Under a roller conveyor sits an air lift that raises full pallets. Two of these pieces, one on each side of the lift's middle, carry it between the conveyor's legs.

From the middle of the lift, the legs' inner faces are 615 to either side. The legs are 50 mm square steel tube, centred 150 before and behind. The lift's base plate rests 190 above the floor and is held by four M10 screws, 220 to either side and 145 before and behind. Its screws come from above through a plate 20 thick.

Pallet, lift and moving frame together weigh 11 kN, spread over the four screw points. Cables run along the floor below, so keep 60 mm free there. We make 200 conveyors a year, hence 400 pieces.

Each piece spans 1,230 mm and takes 2.75 kN at two points, 395 from its ends. As a simple beam that is 1.09 kN m.

I choose an unequal angle, 100 x 50 x 8, in S235, sawn to length and welded between the legs. The long leg hangs down, where its height gives stiffness, and the short one lies on top as a seat for the lift. The section has about 18,400 mm³, so the stress is 59 MPa and the sag about 0.7 mm. It ends 90 above the floor, clear of the cables.

Two M10 threads go straight through the top leg, 25 from its outer edge, so the lift can be screwed down from above and nobody has to hold nuts underneath. The same piece, turned round, serves the other side.

The part in FreeCAD (millimetres):

```python
"""Lift bearer. From leg to leg, under the lift.

Drawn from one end: Z runs along the piece, Y down from the lift's seat, and X inward from the outer edge, which lies 170 from the lift's middle.
"""

import FreeCAD as App
import Part
from FreeCAD import Vector


def corners_of(w, h, about=(0, 0)):
    return [(about[0] + i * w / 2, about[1] + j * h / 2) for i, j in ((-1, -1), (1, -1), (1, 1), (-1, 1))]


BETWEEN_RAILS = 1230
LIFT_FEET = corners_of(440, 290)
BEARER = (50, 100, 8)
BEARER_Y = 170
TAP = 10


def angle_bar(section, length):
    w, h, wall = section
    corners = [(0, 0), (w, 0), (w, wall), (wall, wall), (wall, h), (0, h)]
    outline = Part.makePolygon([Vector(x, y, 0) for x, y in corners + corners[:1]])
    return Part.Face(outline).extrude(Vector(0, 0, length))


bearer = angle_bar(BEARER, BETWEEN_RAILS)
for x, y in LIFT_FEET[:2]:
    at = Vector(BEARER_Y + y, 0, BETWEEN_RAILS / 2 + x)
    bearer = bearer.cut(Part.makeCylinder(TAP / 2, BEARER[2], at, Vector(0, 1, 0)))

result = bearer
Part.show(result)
```
